Left mast half of a toy forklift: it carries a lifting belt's wheels and guides the fork carriage. In mm: x rearward, z up from the floor under the front axle, y outward from the vehicle's middle.
- Belt, 17.6 wide, middle y 34; its nubs reach 1.6 inside the wheels' line.
- Sprocket (−4, 68), radius 13.7, bore 6.25, from y 27.8.
- Idlers, bore 5.85, from y 23.9: (−3.2, 118) radius 7.5; (−19.6, 137.3) and (−19.6, 47) radius 6.6. Split-peg caps, 2.7, hold them from inside.
- Carriage: a groove at x −24.1 to −22.5, with a slider behind it 8.5 high, 3 thick, reaching y 31.8. Travel 61, slider between z 57.5 and 127, with firm stops; up to 4.6 N on the guide.
- Yoke: plugs in from inside up to y 36.3; screws 2.3 at (1.2, 89.3) and (−2.2, 95.2).
- Trim plates: on the outer face, y 44.5, with pegs at the sprocket and lowest idler. Two domed trim pegs, 2.7, at (−12.2, 51.5) and (−4, 57.3), their heads seated at y 47.6.
- Knock: 10 N inward at the top idler.

Posts, rail and stops in one moulding keep belt and carriage in line without adjustment. So the frame is a single piece of injection-moulded ABS, parted at its outer face. Its edge lies mostly 2.3 mm inside the belt's line, clear of the nubs.

Wheels turn on posts of 5.6 and 6 mm, with 0.25 mm of play. Holes in the idler posts take the caps' split pegs, and windows in the top and lowest posts give the barbs room. The windows lie across the mould's pull, so two side cores form them, one drawn upward and one downward.

The rail is 1.4 mm thick where the carriage's groove straddles it, and thickens toward its root beyond the slider's tip. Its guiding face is unbroken from end to end. The channel behind it is 69.5 mm long, 61 of travel plus the 8.5 mm slider, and its ends are the stops.

The knock acts 48 mm above the main screw, 480 N mm. A walled well takes the yoke's plug, so the walls share that moment with two screws sunk in tubes.

The part in build123d (millimetres):

```python
"""Left mast frame. The program's x and y are the vehicle's x and z; its z is the vehicle's y, outward from the middle."""

import functools
import math
from build123d import *

DRAFT, FULL_DRAFT = 0.6, 1
NO_DRAFT_TO = 3.01  # walls up to this height stand square
RIM = 1.3
LEAD_IN = 0.3
PEG_HOLE = 2.82
PEG_GRIP = 7.25
BARB_ROOM = 3.56
SCREW_HOLE = 2.5
SCREW_WELL = 4.8
WELL_TUBE = 7
GROOVE_W = 3
DRUM_R = 13.7
SPROCKET_FACE = 6.2
LARGE_IDLER_R = 7.5
SMALL_IDLER_R = 6.6
POST_D = 5.6
SPROCKET_POST_D = 6
POST_END = 10.25
SPROCKET, MIDDLE = (-4, 68, DRUM_R), (-3.2, 118, LARGE_IDLER_R)
TOP, LOW = (-19.6, 137.3, SMALL_IDLER_R), (-19.6, 47, SMALL_IDLER_R)
MAST_Y = 34
MAST_SCREW = (1.2, 89.3)
MAST_IN_Y, MAST_WEB_Y, MAST_OUT_Y = 29, 39.8, 44.5
MAST_PLATFORM_Y, MAST_STEP_Z, MAST_PIN, MAST_SKIN = 38, 99, (-16.3, 85.2), 1.7
CHANNEL_X, CHANNEL_Z, RAIL_T = (-22.6, -19.2), (57.5, 127), 1.4
YOKE_SCREW, MAST_SEAT_Y = (-2.2, 95.2), 39.5
DOME_PEGS, DOME_PEG_Y = [(-12.2, 51.5), (-4, 57.3)], 47.6
DOME_GRIP, MAST_SHOULDER_Y = 6.2, MAST_Y - POST_END + PEG_GRIP
POST_WINDOWS = [(TOP, 1, MAST_SHOULDER_Y + 2), (LOW, -1, MAST_Y)]  # idler, side that is open, far end: the pegs' barbs catch here
SLIDER_END_Y = 31.8


def outline(points):
    """A closed outline; a third number rounds that corner."""
    corners = []
    for before, point, after in zip(points[-1:] + points[:-1], points, points[1:] + points[:1]):
        at = Vector(point[:2])
        back, on = (Vector(before[:2]) - at).normalized(), (Vector(after[:2]) - at).normalized()
        if len(point) > 2 and point[2]:
            half = math.radians(back.get_angle(on)) / 2
            reach, rise = point[2] / math.tan(half), point[2] / math.sin(half) - point[2]
            corners.append([at + back * reach, at + (back + on).normalized() * rise, at + on * reach])
        else:
            corners.append([at])
    return closed(corners)


def closed(corners):
    """A face through points and three-point arcs, joined by lines."""
    edges = []
    for corner, following in zip(corners, corners[1:] + corners[:1]):
        if len(corner) == 3:
            edges.append(Edge.make_three_point_arc(*corner))
        if (corner[-1] - following[0]).length > 1e-6:
            edges.append(Edge.make_line(corner[-1], following[0]))
    face = Face(Wire(edges))
    return Sketch([face if face.normal_at().Z > 0 else -face])


def rect(x0, x1, y0, y1, r=0):
    return outline([(x0, y0, r), (x1, y0, r), (x1, y1, r), (x0, y1, r)])


def pad(at, w, h, r=0):
    return rect(at[0] - w / 2, at[0] + w / 2, at[1] - h / 2, at[1] + h / 2, r)


def polar(r, angle, at=(0, 0)):
    x, y, *_ = at
    return Vector(x + r * math.cos(math.radians(angle)), y + r * math.sin(math.radians(angle)))


def disc(at, d):
    return Sketch([Face(Wire.make_circle(d / 2, Plane(polar(0, 0, at))))])


def hexagon(at, across_flats, turn=0):
    return closed([[polar(across_flats / math.sqrt(3), turn + 60 * k, at)] for k in range(6)])


def inset(sketch, by):
    with BuildSketch() as smaller:
        add(sketch)
        offset(amount=-by)
    return smaller.sketch


def blunted(sketch, r):
    """The largest face of a sketch, with its points rounded off."""
    largest = Sketch([max(sketch.faces(), key=lambda face: face.area)])
    return inset(inset(largest, r), -r)


def wraps(wheels):
    """For wheels in anticlockwise order: the angles at which a belt comes onto each and leaves it."""
    leaves = [math.degrees(math.atan2(b[1] - a[1], b[0] - a[0]) - math.acos((a[2] - b[2]) / math.dist(a[:2], b[:2]))) for a, b in zip(wheels, wheels[1:] + wheels[:1])]
    return [(on, on + (off - on) % 360) for on, off in zip(leaves[-1:] + leaves[:-1], leaves)]


def loop(wheels, grow=0):
    return closed([[polar(w[2] + grow, a, w) for a in (on, (on + off) / 2, off)] for w, (on, off) in zip(wheels, wraps(wheels))])


def prism(sketch, z0, z1, draft=None):
    """The sketch, full size at z0, leaning in toward z1 by the draft."""
    draft = (DRAFT if abs(z1 - z0) > NO_DRAFT_TO else 0) if draft is None else draft
    solids = []
    for face in sketch.faces():
        solid = Solid.extrude(face.moved(Location((0, 0, z0))), (0, 0, z1 - z0))
        if draft:
            sides = [f for f in solid.faces() if abs(f.normal_at().Z) < 0.5]
            solid = solid.draft(sides, Plane((0, 0, z0), z_dir=(0, 0, z1 - z0)), draft)
        solids.append(solid)
    return Part(solids)


def boss(sketch, z0, z1, draft=None):
    add(prism(sketch, z0, z1, draft))


def pocket(sketch, z0, z1, draft=None):
    add(prism(sketch, z0, z1, draft), mode=Mode.SUBTRACT)


def turned(profile, at=(0, 0)):
    """A round solid from (radius, z) points."""
    section = outline(profile).faces()[0].moved(Location(Plane.XZ))
    return Solid.revolve(section, 360, Axis.Z).moved(Location(polar(0, 0, at)))


def taper(z0, z1):
    """What the draft takes off a radius between these heights."""
    return abs(z1 - z0) * math.tan(math.radians(DRAFT)) if abs(z1 - z0) > NO_DRAFT_TO else 0


def peg_hole(at, z0, z1, open_to=None):
    """A split peg's hole from z0 to the shoulder at z1, and the room for its barbs, cored from the far side."""
    bore(at, PEG_HOLE + 2 * taper(z0, z1), z0, z1)
    if open_to is not None:
        pocket(disc(at, BARB_ROOM), z1, open_to, -DRAFT)


def bore(at, d, z0, z1, lead=LEAD_IN, straight=False):
    """A cored hole with a lead-in at z0. It narrows toward z1 by the draft, unless it is straight."""
    end = d / 2 - (0 if straight else taper(z0, z1))
    add(turned([(0, z0), (d / 2 + lead, z0), (d / 2, z0 + math.copysign(lead, z1 - z0)), (end, z1), (0, z1)], at), mode=Mode.SUBTRACT)


def post_window(wheel, way, reach):
    x, z, _ = wheel
    return disc(wheel, BARB_ROOM) + rect(x - BARB_ROOM / 2, x + BARB_ROOM / 2, z, z + way * reach)


@functools.cache
def mast_outlines():
    """The frame's edge, the tub on its inner face, and the well in the tub."""
    edge = loop([(*SPROCKET[:2], 10.8), *[(x, z, r - 2.3) for x, z, r in (MIDDLE, TOP, LOW)]])
    tub = blunted((edge & rect(-30, 20, 84, 135)) - disc(TOP, 16.6) - disc(MIDDLE, 16.2) - disc(SPROCKET, 34.6), 0.9)
    return edge, tub, inset(tub, RIM) & rect(CHANNEL_X[1] + RIM, 20, 80, 140)


@functools.cache
def make_left_mast_frame():
    (edge, tub, well), (x0, x1), (z0, z1) = mast_outlines(), CHANNEL_X, CHANNEL_Z
    front, web, floor, platform, step = TOP[0] - TOP[2] + 2.3, MAST_WEB_Y + MAST_SKIN, MAST_IN_Y + 3.3, MAST_PLATFORM_Y, MAST_STEP_Z
    big_socket, small_sockets, screw_tube = (-18.9, 129.7), [(-9.3, 107.7), (-13.9, 101.6)], disc(MAST_SCREW, WELL_TUBE + 0.6)
    room, deeper, rail_x = inset(edge, RIM) - screw_tube, inset(well, 0.06) - disc(MAST_SCREW, WELL_TUBE + 0.72), x0 - RAIL_T - taper(MAST_OUT_Y, MAST_IN_Y)
    rail = rect(rail_x, x0 + 0.3, z0 - RIM, z1 + 1) + rect(rail_x, x1 + 0.55, z0 - RIM, z0 + 0.3)
    channel = outline([(x0, z0), (x1 + 0.7, z0), (x1 + 0.7, 83.9), (x1, 85.1), (x1, z1), (x0, z1)])  # one face down the whole rail; the rear wall starts with a lead-in
    post_end = MAST_Y - POST_END
    with BuildPart() as frame:
        boss(edge, MAST_OUT_Y, MAST_WEB_Y)
        boss(tub + rail, MAST_OUT_Y, MAST_IN_Y)
        boss(screw_tube, MAST_OUT_Y, platform - MAST_SKIN)
        boss(rect(front - 0.7, front + 0.5, z0 - RIM, z1 + 1), MAST_OUT_Y, MAST_Y + GROOVE_W)
        pocket(channel, MAST_IN_Y, MAST_WEB_Y)
        boss(rect(x0 - RAIL_T + 0.1, x0 + 0.7, z0 - 0.9, z1 + 0.9), MAST_WEB_Y, SLIDER_END_Y + 0.1, 5)  # the rail thickens toward its root
        pocket(room, MAST_OUT_Y, MAST_OUT_Y - 1, FULL_DRAFT)
        pocket(room & rect(-30, 20, 85.3, 150), MAST_OUT_Y, web, FULL_DRAFT)
        pocket(room & rect(-17, 20, 40, 82.5), MAST_WEB_Y, web + 0.2)
        pocket((deeper & rect(-30, 20, step, 140)) - disc(big_socket, 6.8), web, floor, FULL_DRAFT)
        pocket(deeper & rect(-30, 20, 80, step + 1), web, platform)
        pocket(well, MAST_IN_Y, MAST_IN_Y + 1.5, FULL_DRAFT)
        pocket(well & rect(-30, 20, 80, step - RIM), MAST_IN_Y, platform - MAST_SKIN)
        pocket(pad((-10.8, 93.8), 3.2, 3.2), platform, platform - MAST_SKIN)
        boss(disc(YOKE_SCREW, WELL_TUBE), platform, platform + 2.5, FULL_DRAFT)
        boss((disc(MIDDLE, 18.6) - disc(MIDDLE, 16.2)) & rect(-30, 20, 114, 140) & inset(edge, 0.5), web, MAST_OUT_Y - 0.2, FULL_DRAFT)
        boss(disc(TOP, 8.4) - disc(TOP, 6), web, MAST_OUT_Y, FULL_DRAFT)
        boss(disc(TOP, 4.4), web, MAST_OUT_Y + 1.5, FULL_DRAFT)
        for at, d, base, top, across_flats in ((big_socket, 6.4, web, MAST_OUT_Y + 0.4, 4.4), (small_sockets[0], 5, floor, MAST_OUT_Y, 3), (small_sockets[1], 5, floor, 41, 3)):
            boss(disc(at, d), base, top)
            pocket(hexagon(at, across_flats, 30), top, base)
        for at in small_sockets:
            boss(disc(at, 5), MAST_IN_Y + 1.5, MAST_IN_Y - 1, FULL_DRAFT)
            pocket(disc(at, 2.8), MAST_IN_Y - 1, floor, FULL_DRAFT)
        boss(disc((-13, 128.4), 4.6), MAST_IN_Y + 1.5, 22)
        pocket(disc((-13, 128.4), 2.4), 22, MAST_IN_Y)
        boss(disc(MAST_PIN, 4), platform, 24.5)
        boss(disc(MAST_PIN, 2.8), 24.5, 22)
        boss(disc(MAST_PIN, 4.1) & rect(-30, 20, 80, 85), MAST_WEB_Y, platform, FULL_DRAFT)
        for wheel, d, end in ((TOP, POST_D, post_end), (MIDDLE, POST_D, post_end), (LOW, POST_D, post_end), (SPROCKET, SPROCKET_POST_D, MAST_Y - SPROCKET_FACE)):
            boss(disc(wheel, d), MAST_WEB_Y, end)
        for wheel in (LOW, SPROCKET):
            boss(disc(wheel, 7.6), web + 0.2, MAST_WEB_Y, FULL_DRAFT)
            boss(disc(wheel, 7), MAST_OUT_Y - 1, MAST_OUT_Y)
            peg_hole(wheel, MAST_OUT_Y, MAST_Y)
        peg_hole(MIDDLE, post_end, MAST_SHOULDER_Y, web)
        for wheel, way, end in POST_WINDOWS:
            peg_hole(wheel, post_end, MAST_SHOULDER_Y)
            pocket(post_window(wheel, way, POST_D), MAST_SHOULDER_Y, end, 0)
        pocket(disc(TOP, 2.2), MAST_OUT_Y + 1.5, MAST_SHOULDER_Y + 1)
        bore(SPROCKET, BARB_ROOM + 0.14, MAST_Y - SPROCKET_FACE, MAST_Y, 0.2)
        for at in DOME_PEGS:
            boss(disc(at, 5), MAST_OUT_Y - 1, DOME_PEG_Y)
            peg_hole(at, DOME_PEG_Y, DOME_PEG_Y - DOME_GRIP, MAST_WEB_Y)
        for at, mouth, seat in ((MAST_SCREW, MAST_OUT_Y, MAST_SEAT_Y), (YOKE_SCREW, platform + 2.5, platform)):
            pocket(disc(at, SCREW_WELL + 0.1), mouth, seat, DRAFT)
            pocket(disc(at, SCREW_HOLE + 0.1), seat, platform - MAST_SKIN)
    return frame.part


result = make_left_mast_frame()
```
